A static lathe tool holder needs a main body, 1,000 a year, that carries a cutting head's 4 kN side force, acting 35 mm ahead of the nose face, into a VDI 50 turret station (ISO 10889, toothed shank 50 × 78 mm) and takes 100 bar coolant from a 16 mm pin 37 mm below the axis. Behind the nose face come the head's 1:10 taper (30 mm at the gauge, 25 mm long, 40 mm face), a 29.98 mm canister from 25.5 to 34.3 mm that pulls forward on a 0.5 mm shim and takes coolant from below at 29.9 mm, a cross cam at 45.5 mm with a 21.96 mm head and 6.96 mm end journal, and a 30.3 mm spring pack that slides as far as 125.5 mm. Set screws pass through the body: four M6 at 29 mm lock the canister, two M5 at 21.6 mm set its angle, and an M8 from below, 22 mm out on the side where the cam enters, stands in the cam's stop groove. An M8 × 1 plug closes the bore beyond the journal. Canister and pack enter from the turret end; keep within 42 mm either side of the axis and 70 mm ahead of the turret.

Canister and spring pack enter from the turret end, so the bores step outward that way: 30 mm for the canister, 30.5 mm for the springs, then an M32 × 1.5 thread to close the shank. A thousand a year is too few for forging dies. The body is turned from 20MnCr5 bar in two chuckings, milled, drilled and carburised, then ground on shank, taper and nose face. The canister's seat and the cam's bores, with only 0.02 and 0.04 mm of play, are also finished to size after hardening, which distorts them.

The taper bears on two bands, 2.5 to 8 mm and 18 to 25 mm deep, with a relief between. At the nose's root the cut gives 4 kN × 58 mm = 232 Nm, about 48 MPa in the 40 mm tube before its set-screw holes are counted.

A flare spreads the nose to a 98 mm flange, with side flats at 37 mm. The 2.5 mm coolant drilling slants at 42° and passes 9 mm clear of the cam bore. The spring bore leaves 2.9 mm under the tooth roots, where the turret's wedge presses.

The part in CadQuery (millimetres):

```python
"""Body."""

from math import cos, radians, sin, tan
import cadquery as cq

BREAK = 0.5  # edge chamfers and lead-ins
NOSE_D, NOSE_L = 40, 23
GAUGE_L = 60
FLANGE_D, RIM_X = 98, 47.5
TOP_FLAT, SIDE_FLAT = 32.5, 37
SHANK_D, SHANK_L, SHANK_CHAMFER = 50, 78, 1
END_X = GAUGE_L + SHANK_L
TOOTH_FLAT, FLAT_X = 20, 71
TEETH, TOOTH_X, TOOTH_PITCH, TOOTH_DEPTH = 12, 74.5, 4, 1.85
NECK_D = 47.3
NECK_W = 3.15
INLET_D, INLET_R, INLET_DEPTH = 16, 37, 6  # takes the turret's coolant pin
MOUTH_D, MOUTH_L = 31.5, 2.5
TAPER_D, TAPER = 30, 1 / 10
DRAW_IN = 0.25  # a head's taper bears this far before its face does
RELIEF_X = (8, 18)
RELIEF_DEPTH = 0.25
SOCKET_L = 25.5  # for a shank 25 long
SHIM_T = 0.5
SHOULDER_X = SOCKET_L - SHIM_T
SEAT_D = 30
SEAT_END = 34.3
BORE_D = 30.5
CAP_D, CAP_HEAD = 35, 2
CAP_THREAD = 32
CAP_THREAD_L = 12
FEED_D, FEED_X, FEED_L, FEED_ANGLE = 2.5, 29.9, 30, 42  # coolant drilling from the inlet to the canister
LOCK_X, LOCK_ANGLES = 29, (45, 135, 225, 315)
LOCK_WELL_D, LOCK_WELL_R = 8.5, 21
LOCK_D = 6
KEY_SCREW_X, KEY_SCREW_Z = 21.6, 3.8
KEY_WELL_D, KEY_WELL_Y = 6, 18.8
SET_D = 5
CAM_X = 45.5
CAM_BORE = 22
CAM_FACE = 34
CAM_MOUTH_D, CAM_MOUTH_Y, CAM_LEAD = 22.7, 33.2, 0.6  # the seal passes the flare's edge unsqueezed
SWING, MARK_ANGLE = 150, 137
OPEN_MARK_D, OPEN_MARK_R, LOCKED_MARK_D, LOCKED_MARK_R = 2, 11.7, 1.5, 13
JOURNAL_D = 7
CAM_FLOOR = 16
PLUG_D = 8
PLUG_TAPPED = 11
STOP_D = 8
STOP_Y = 22
STOP_ANGLE = -80
STOP_WELL_D = 8.5
STOP_WELL_R = 25
STOP_FLOOR = 8


def polar(r, angle):
    return r * cos(radians(angle)), r * sin(radians(angle))


def taper_r(x):
    return (TAPER_D - (x - MOUTH_L + DRAW_IN) * TAPER) / 2


def drilled(plane, d, depth, point=140):
    """The room of a drilled hole, from the plane's origin against its normal."""
    return (
        cq.Workplane(cq.Plane(plane.origin, plane.xDir, plane.yDir))
        .polyline([(0, 0), (d / 2, 0), (d / 2, depth), (0, depth + d / 2 / tan(radians(point / 2)))])
        .close()
        .revolve(360, (0, 0, 0), (0, 1, 0))
    )


def radial(x, r, angle):
    """A plane at radius r that looks outward; the angle turns it about x from the top."""
    z, y = polar(r, angle)
    return cq.Plane((x, -y, z), (1, 0, 0), (0, -y, z))


def round_cam(r, angle):
    """A plane at the cam's stop groove, r from its axis, that looks outward."""
    x, z = polar(r, angle)
    return cq.Plane((CAM_X + x, -STOP_Y, z), (0, -1, 0), (x, 0, z))


def side(x, y, z):
    """A plane that looks toward -y, the side where the cam goes in."""
    return cq.Plane((x, y, z), (1, 0, 0), (0, -1, 0))


STOP_SEAT = round_cam(STOP_WELL_R, STOP_ANGLE)
INLET = cq.Plane((GAUGE_L, 0, -INLET_R), (0, 1, 0), (1, 0, 0))
FEED_WAY = cq.Vector(cos(radians(FEED_ANGLE)), 0, -sin(radians(FEED_ANGLE)))
FEED_MOUTH = cq.Vector(FEED_X, 0, -SEAT_D / 2) + FEED_WAY * FEED_L
OPEN_MARK = polar(OPEN_MARK_R, MARK_ANGLE)
LOCKED_MARK = polar(LOCKED_MARK_R, MARK_ANGLE - SWING)

body = (
    cq.Workplane("XY")
    .polyline([
        (0, MOUTH_D / 2), (0, NOSE_D / 2), (NOSE_L, NOSE_D / 2), (RIM_X, FLANGE_D / 2), (GAUGE_L, FLANGE_D / 2),
        (GAUGE_L, NECK_D / 2), (GAUGE_L + NECK_W, NECK_D / 2), (GAUGE_L + NECK_W, SHANK_D / 2),
        (END_X - SHANK_CHAMFER, SHANK_D / 2), (END_X, SHANK_D / 2 - SHANK_CHAMFER),
        (END_X, CAP_D / 2 + BREAK), (END_X - BREAK, CAP_D / 2), (END_X - CAP_HEAD, CAP_D / 2),
        (END_X - CAP_HEAD, CAP_THREAD / 2), (END_X - CAP_HEAD - CAP_THREAD_L, CAP_THREAD / 2),
        (END_X - CAP_HEAD - CAP_THREAD_L, BORE_D / 2), (SEAT_END + 2 * BREAK, BORE_D / 2), (SEAT_END, SEAT_D / 2),
        (SHOULDER_X, SEAT_D / 2), (SHOULDER_X, taper_r(SHOULDER_X)),
        (RELIEF_X[1], taper_r(RELIEF_X[1])), (RELIEF_X[1] - BREAK, taper_r(RELIEF_X[1] - BREAK) + RELIEF_DEPTH),
        (RELIEF_X[0] + BREAK, taper_r(RELIEF_X[0] + BREAK) + RELIEF_DEPTH), (RELIEF_X[0], taper_r(RELIEF_X[0])),
        (MOUTH_L, taper_r(MOUTH_L)), (MOUTH_L, MOUTH_D / 2),
    ])
    .close()
    .revolve(360, (0, 0, 0), (1, 0, 0))
)

# Flats on the flange
body = body.intersect(
    cq.Workplane("XY", origin=(0, 0, TOP_FLAT - FLANGE_D))
    .box(3 * END_X, 2 * SIDE_FLAT, FLANGE_D, centered=(True, True, False))
)

# Flat and 90 degree teeth on the shank
body = body.cut(
    cq.Workplane("XZ", origin=(FLAT_X, 0, TOOTH_FLAT))
    .rect(SHANK_L, SHANK_D, centered=False)
    .extrude(SHANK_D / 2, both=True)
)
body = body.cut(
    cq.Workplane("XZ")
    .pushPoints([(TOOTH_X + i * TOOTH_PITCH, TOOTH_FLAT) for i in range(TEETH)])
    .polygon(4, 2 * TOOTH_DEPTH)
    .extrude(SHANK_D / 2, both=True)
)

# Cross bore for the cam, with the marks for open and locked
body = body.cut(
    cq.Workplane("XY", origin=(CAM_X, 0, 0))
    .polyline([
        (0, -SIDE_FLAT), (CAM_MOUTH_D / 2, -SIDE_FLAT), (CAM_MOUTH_D / 2, -CAM_MOUTH_Y), (CAM_BORE / 2, CAM_LEAD - CAM_MOUTH_Y),
        (CAM_BORE / 2, CAM_FLOOR), (JOURNAL_D / 2, CAM_FLOOR), (JOURNAL_D / 2, SIDE_FLAT - PLUG_TAPPED),
        (PLUG_D / 2, SIDE_FLAT - PLUG_TAPPED), (PLUG_D / 2, SIDE_FLAT), (0, SIDE_FLAT),
    ])
    .close()
    .revolve(360, (0, 0, 0), (0, 1, 0))
)
cam_side = side(CAM_X, -SIDE_FLAT, 0)
body = body.cut(
    cq.Workplane(cam_side).pushPoints([OPEN_MARK]).circle(OPEN_MARK_D / 2).extrude(CAM_FACE - SIDE_FLAT)
)
body = body.cut(
    cq.Workplane(obj=cq.Solid.makeCone(
        LOCKED_MARK_D / 2, 0, LOCKED_MARK_D / 2,
        pnt=cq.Vector(CAM_X + LOCKED_MARK[0], -SIDE_FLAT, LOCKED_MARK[1]), dir=cq.Vector(0, 1, 0),
    ))
)

# Wells and tapped holes for the set screws
lock_seats = [radial(LOCK_X, LOCK_WELL_R, a) for a in LOCK_ANGLES]
key_seats = [side(KEY_SCREW_X, -KEY_WELL_Y, z) for z in (-KEY_SCREW_Z, KEY_SCREW_Z)]
for seats, well, tapped, depth in (
    (lock_seats, LOCK_WELL_D, LOCK_D, 1.5 * LOCK_D),
    (key_seats, KEY_WELL_D, SET_D, 1.5 * SET_D),
    ([STOP_SEAT], STOP_WELL_D, STOP_D, STOP_WELL_R - STOP_FLOOR),
):
    for seat in seats:
        body = body.cut(cq.Workplane(seat).circle(well / 2).extrude(FLANGE_D / 2))
        body = body.cut(cq.Workplane(seat).circle(tapped / 2).extrude(-depth))

# From the back: coolant inlet and drilling
body = body.cut(drilled(INLET, INLET_D, INLET_DEPTH, 118))
body = body.cut(
    cq.Workplane(obj=cq.Solid.makeCone(
        INLET_D / 2 + BREAK, INLET_D / 2, BREAK, pnt=INLET.origin, dir=cq.Vector(-1, 0, 0),
    ))
)
body = body.cut(drilled(cq.Plane(FEED_MOUTH, (0, 1, 0), FEED_WAY), FEED_D, FEED_L + 2))

result = body
```
